This cover closes a servo's gear room and mounts the servo. Heights are from its seam, which is also the panel face; y is from the middle of the 40.7 × 19.8 mm plan.

- The case below has a rim 0.7 high, 0.9 in from the outside, which must locate the cover without play.
- At y 10.4 a 6 × 10 × 2.5 ball bearing, from 9.4 to 11.9, takes 100 N sideways. A 6 mm shaft passes up through it.
- 1.5 mm gear pins end at 10.3 (y −1.2) and 10.2 (y −10.4).
- Gears: 17.6 across up to 7.2 at y 10.4; 15.3 up to 9.0 at y −1.2; at y −10.4, 15.5 up to 3.9, 10.2 up to 6.9 and 4.7 up to 9.0.
- A 2 mm pin on the larger gear, 6.5 from its axis and up to 9.3, points to +y at neutral. Stop it 90° each way against 0.44 N·m.
- 2 mm screws from below reach 6.2 at x ±7.5, y ±18.
- Panel screws: 4.5 mm holes on 10 × 49, with 2.6 slots to the ends.
- A label, 15.8 across, 10.2 along y and 0.2 thick, is glued into the top at y −7.5.

Expect drips. 100,000 a year.

Bearing, pins and stops all hang from this cover, so its position on the case matters most. Eight pads in the rebate grip the rim 0.04 mm tight a side. The wall between them stands clear, so only the pads need fine correction in the mould.

It is moulded in PBT with 30% glass, for stiffness at this volume. The bearing's seat has eight flats, 0.02 mm tight a side, because a stiff boss could crack at more. A relief above it keeps the inner ring free, and a 6.2 mm hole leaves the shaft a narrow gap for grease.

Two lugs stop the pin. At 0.44 / 0.0065 = 68 N they see about 45 MPa at the root, even without help from the side wall they join.

The 17.6 mm gear gets an 18 mm room, which leaves side walls of about 0.9 mm. The screws form their threads in 1.7 mm pilots in the corners. The ears are 2.6 mm thick, each stiffened by a sloping rib.

The model, in CadQuery:

```python
"""Top cover."""

import math
import cadquery as cq

LENGTH, WIDTH, HEIGHT, CORNER = 40.7, 19.8, 37.7, 1.2
BOTTOM_H, MIDDLE_H = 5.4, 21.2
WALL_DRAFT, DRAFT, SHUT_DRAFT = 0.5, 1, 3
EDGE, ROOT, LEAD = 0.2, 0.4, 0.2  # radius of outside edges and of inside corners; lead-in chamfer
LAP_PLAY = 0.1  # a side, between the rim and the rebate's wall
CRUSH, SEAT_GAP = 0.04, 0.05  # a side: interference where a thin wall gives; the gap between
BEARING_CRUSH, PIN_CRUSH = 0.02, 0.015  # less in a stiff boss: on a ball bearing; on a gear pin
SCREW_X, SCREW_Y = 7.5, 18
SCREW_PILOT = 1.7
HIGH_BOSS_R = 2
MODULE = 0.4
PINION_2, WHEEL_3 = 9, 37  # teeth
PINION_3, OUTPUT_WHEEL = 16, 42
OUTPUT_Y = 10.4
MIDDLE_Y = OUTPUT_Y - MODULE * (OUTPUT_WHEEL + PINION_3) / 2
FAR_Y = MIDDLE_Y - MODULE * (WHEEL_3 + PINION_2) / 2
END_PLAY, HEAD_ROOM, BREAK = 0.1, 0.2, 0.1  # beside each gear; between a cover and what it shuts in; broken edge
PIN_D, MIDDLE_PIN_L, FAR_PIN_L, MIDDLE_PIN_Z, FAR_PIN_Z = 1.5, 12, 6, -1.7, 4.2
WHEEL_2_Z = 2.8
PINION_2_L = 3.2
HAT_ROOM_H = 3
PINION_2_Z = WHEEL_2_Z + HAT_ROOM_H
TRAIN_TOP_Z = PINION_2_Z + PINION_2_L
OUTPUT_Z = 3.2
SHOULDER_TOP = 6.1
BEARING_D = 10
BEARING_H = 2.5
RELIEF_D, RELIEF_H = 8.4, 0.15  # keeps a seat's floor off the inner ring
STOP_PIN_D = 2
UPPER_BEARING_Z = OUTPUT_Z + SHOULDER_TOP + END_PLAY
SEAT_TOP_Z = UPPER_BEARING_Z + BEARING_H
TOP_WALL, TOP_LAP = 1, 0.8  # the wall stands further in than the rebate's pads, so that the core draws
REGISTER_W, REGISTER_X, REGISTER_Y = 4, 4, 13.6  # eight pads in the rebate grip the middle case's rim
FRAME_Z = HEIGHT - BOTTOM_H - MIDDLE_H
SKIRT_H, STEP_IN, SHOULDER_Z, DECK_Z = 8.4, 0.45, 8.8, 10.8
DRUM_R, DECK_W, DECK_END_Y, DECK_CORNER = 9.75, 18.1, -13.9, 0.8
FRAME_START_Y, PIN_CAP_R = -1.4, 2
LABEL_W = 15.8
LABEL_L = 10.2
LABEL_Y = -7.5
LABEL_CORNER = 0.5
LABEL_PLAY = 0.15
LABEL_Z = FRAME_Z - 0.25
CURVED_STEP_R, CURVED_STEP_Z = 5.9, 10.5
BOSS_D, BOSS_Z, CROWN_D, CROWN_Z, SHAFT_HOLE = 13.1, 12.2, 11.3, 13, 6.2
EAR_SPAN, EAR_W, EAR_T, EAR_CORNER = 54.6, 18.4, 2.6, 1.2
MOUNT_X, MOUNT_Y, MOUNT_D, MOUNT_SLOT, MOUNT_CHAMFER = 10, 49, 4.5, 2.6, 0.3  # standard servo mount, 49 x 10
RIB_W, RIB_H = 1.3, 1.3
LOW_CEILING_Z, CEILING_Z, DECK_WALL, WHEEL_ROOM_R = 7.6, 9.6, 1.05, 9
LUG_X, LUG_L, PIN_BOSS_D, PILOT_TOP_Z = 5.4, 2, 3.8, 7.2
RIM_H = 0.7
UP = (True, True, False)
SCREWS = [(sx * SCREW_X, sy * SCREW_Y) for sx in (-1, 1) for sy in (-1, 1)]


def lean(height, taper=WALL_DRAFT):
    """How far a drafted wall moves in over a height."""
    return height * math.tan(math.radians(taper))


def outline(inset=0, corner=CORNER):
    """The case in plan, set in on all sides."""
    return cq.Sketch().rect(WIDTH - 2 * inset, LENGTH - 2 * inset).vertices().fillet(corner)


def disc(y, radius):
    """A circle in plan."""
    return cq.Sketch().push([(0, y)]).circle(radius).reset()


def panel(width, y0, y1, corner, x=0):
    """A rounded rectangle in plan, from y0 to y1."""
    return cq.Sketch().push([(x, (y0 + y1) / 2)]).rect(width, abs(y1 - y0)).reset().vertices().fillet(corner)


def pad(plan, z0, z1, taper=DRAFT, edge=0):
    """A drafted extrusion from z0 to z1, up or down, with the edges of its far face rounded."""
    feature = cq.Workplane("XY", origin=(0, 0, z0)).placeSketch(plan).extrude(abs(z1 - z0), taper=taper)
    if edge:
        feature = feature.faces(">Z").edges().fillet(edge)
    if z1 < z0:
        feature = feature.mirror("XY", (0, 0, z0))
    return feature


def room(inset, boss, mouth, floor):
    """A room of the case, to be cut away: it leaves the walls, and a screw boss that fills each corner."""
    boss_r = boss + lean(floor - mouth)
    hollow = pad(outline(inset), mouth, floor, WALL_DRAFT)
    post = pad(panel(4 * boss_r, -2 * boss_r, 2 * boss_r, boss_r), floor, mouth, WALL_DRAFT)
    for x, y in SCREWS:
        hollow = hollow.cut(post.translate((x + math.copysign(boss_r, x), y + math.copysign(boss_r, y), 0)))
    return hollow.edges("not <Z").fillet(ROOT)


def turned(points):
    """A round piece about z, from its half section as (radius, z) points."""
    return cq.Workplane("XZ").polyline(points).close().revolve(360, (0, 0, 0), (0, 1, 0))


def socket(diameter, mouth, floor, lead=LEAD):
    """A round hole from mouth to floor along z, with a lead-in chamfer, to be cut away."""
    r, way = diameter / 2, math.copysign(1, floor - mouth)
    return turned([(0, mouth), (r + lead, mouth), (r, mouth + way * lead), (r, floor), (0, floor)])


def gripping_socket(diameter, flats, mouth, floor, lead=LEAD, crush=PIN_CRUSH):
    """A moulded seat up along z that holds a round part between flats, with a lead-in, to be cut away."""
    grip, bore = diameter / 2 - crush, diameter / 2 + SEAT_GAP
    base = cq.Workplane("XY", origin=(0, 0, mouth))
    prism = (
        base.polygon(flats, 2 * grip / math.cos(math.pi / flats))
        .extrude(floor - mouth)
        .rotate((0, 0, 0), (0, 0, 1), 90 + 180 / flats)
    )
    hole = base.circle(bore).extrude(floor - mouth).intersect(prism)
    cone = mouth + lead + SEAT_GAP + 2 * crush
    return hole.union(turned([(0, mouth), (bore + lead, mouth), (grip - crush, cone), (0, cone)]))


def pin_socket(mouth, floor):
    """A gear pin's seat, between three flats."""
    return gripping_socket(PIN_D, 3, mouth, floor, BREAK)


def top_rebate():
    """The room for the middle case's rim, to be cut away; it leaves eight pads, each with a lead-in."""
    grip = TOP_LAP + LAP_PLAY + CRUSH
    return (
        pad(outline(TOP_LAP, CORNER / 2), 0, RIM_H, WALL_DRAFT)
        .cut(cq.Workplane().rarray(WIDTH, 2 * REGISTER_Y, 2, 2).box(REGISTER_W, REGISTER_W, RIM_H, centered=UP))
        .cut(cq.Workplane().rarray(2 * REGISTER_X, LENGTH, 2, 2).box(REGISTER_W, REGISTER_W, RIM_H, centered=UP))
        .union(pad(outline(grip, CORNER / 2), 0, RIM_H, SHUT_DRAFT))
        .union(pad(outline(TOP_LAP, CORNER / 2), 0, LEAD, 40))
    )


# Skirt, stepped shoulder, and the deck over the gears
label_end = LABEL_L / 2 + LABEL_PLAY
recess = panel(LABEL_W + 2 * LABEL_PLAY, LABEL_Y - label_end, LABEL_Y + label_end, LABEL_CORNER)
cover = (
    pad(outline(), 0, SKIRT_H, WALL_DRAFT, 1.5 * EDGE)
    .union(pad(outline(STEP_IN, CORNER - STEP_IN + EDGE), LOW_CEILING_Z, SHOULDER_Z, edge=EDGE))
    .union(pad(disc(OUTPUT_Y, DRUM_R), LOW_CEILING_Z, DECK_Z, edge=EDGE))
    .union(pad(panel(DECK_W, LABEL_Y, OUTPUT_Y, DECK_CORNER), LOW_CEILING_Z, DECK_Z, edge=EDGE))
    .union(pad(panel(DECK_W, DECK_END_Y, FRAME_START_Y, DECK_CORNER), LOW_CEILING_Z, FRAME_Z, edge=EDGE))
    .union(pad(disc(FAR_Y, CURVED_STEP_R), LOW_CEILING_Z, CURVED_STEP_Z, edge=EDGE))
    .union(pad(disc(MIDDLE_Y, PIN_CAP_R), CEILING_Z, FRAME_Z, edge=EDGE))
    .union(pad(disc(OUTPUT_Y, BOSS_D / 2), DECK_Z, BOSS_Z, edge=EDGE))
    .union(pad(disc(OUTPUT_Y, CROWN_D / 2), BOSS_Z, CROWN_Z, edge=EDGE))
    .cut(pad(recess, FRAME_Z, LABEL_Z))
)

# Ears, each with a sloping rib and two slotted holes
rib_tip, rib_root = EAR_SPAN / 2 - 2 * EDGE, LENGTH / 2 - EDGE
rib = (
    cq.Workplane("YZ")
    .polyline([(-rib_tip, EAR_T), (rib_tip, EAR_T), (rib_root, EAR_T + RIB_H), (-rib_root, EAR_T + RIB_H)])
    .close()
    .extrude(RIB_W / 2, both=True)
)
cover = cover.union(pad(panel(EAR_W, -EAR_SPAN / 2, EAR_SPAN / 2, EAR_CORNER), 0, EAR_T, edge=EDGE)).union(rib)
mount_hole = socket(MOUNT_D, EAR_T, 0, MOUNT_CHAMFER)
for sx in (-1, 1):
    for sy in (-1, 1):
        cover = cover.cut(mount_hole.translate((sx * MOUNT_X / 2, sy * MOUNT_Y / 2, 0)))
cover = cover.cut(
    cq.Workplane().rarray(MOUNT_X, MOUNT_Y + MOUNT_D, 2, 2).box(MOUNT_SLOT, MOUNT_D, EAR_T, centered=UP)
)

# The room for the gears; two lugs in it stop the pin at 90 degrees each way
under_deck = panel(DECK_W - 2 * DECK_WALL, DECK_END_Y + DECK_WALL, OUTPUT_Y, DECK_CORNER)
cover = (
    cover.cut(top_rebate())
    .cut(room(TOP_WALL + lean(RIM_H), HIGH_BOSS_R, RIM_H, LOW_CEILING_Z))
    .cut(pad(disc(OUTPUT_Y, WHEEL_ROOM_R), RIM_H, LOW_CEILING_Z, WALL_DRAFT, ROOT))
    .cut(pad(disc(OUTPUT_Y, DRUM_R - DECK_WALL), LOW_CEILING_Z - ROOT, CEILING_Z, edge=ROOT))
    .cut(pad(under_deck, LOW_CEILING_Z, CEILING_Z, edge=ROOT))
)
lug_face, lug_w = OUTPUT_Y - STOP_PIN_D / 2, DECK_W / 2 - LUG_X
for side in (-1, 1):
    lug = panel(lug_w, lug_face - LUG_L, lug_face, EDGE, side * (LUG_X + lug_w / 2))
    cover = cover.union(pad(lug, CEILING_Z, LOW_CEILING_Z, WALL_DRAFT))
cover = cover.cut(pad(disc(FAR_Y, CURVED_STEP_R - DECK_WALL), LOW_CEILING_Z, CURVED_STEP_Z - DECK_WALL, edge=ROOT))

# Sockets for the gear pins, seat for the upper bearing, pilots for the screws
for y, pin_top, play in ((MIDDLE_Y, MIDDLE_PIN_Z + MIDDLE_PIN_L, END_PLAY), (FAR_Y, FAR_PIN_Z + FAR_PIN_L, HEAD_ROOM)):
    cover = cover.union(pad(disc(y, PIN_BOSS_D / 2), CEILING_Z, TRAIN_TOP_Z + play))
    cover = cover.cut(pin_socket(TRAIN_TOP_Z + play, pin_top + END_PLAY).translate((0, y, 0)))
seat = gripping_socket(BEARING_D, 8, CEILING_Z, SEAT_TOP_Z, crush=BEARING_CRUSH)
seat_top = cq.Workplane("XY", origin=(0, OUTPUT_Y, SEAT_TOP_Z))
cover = (
    cover.cut(seat.translate((0, OUTPUT_Y, 0)))
    .cut(seat_top.circle(RELIEF_D / 2).extrude(RELIEF_H))
    .cut(seat_top.circle(SHAFT_HOLE / 2).extrude(BEARING_H))
)
pilot = socket(SCREW_PILOT, RIM_H, PILOT_TOP_Z)
for x, y in SCREWS:
    cover = cover.cut(pilot.translate((x, y, 0)))

result = cover
```
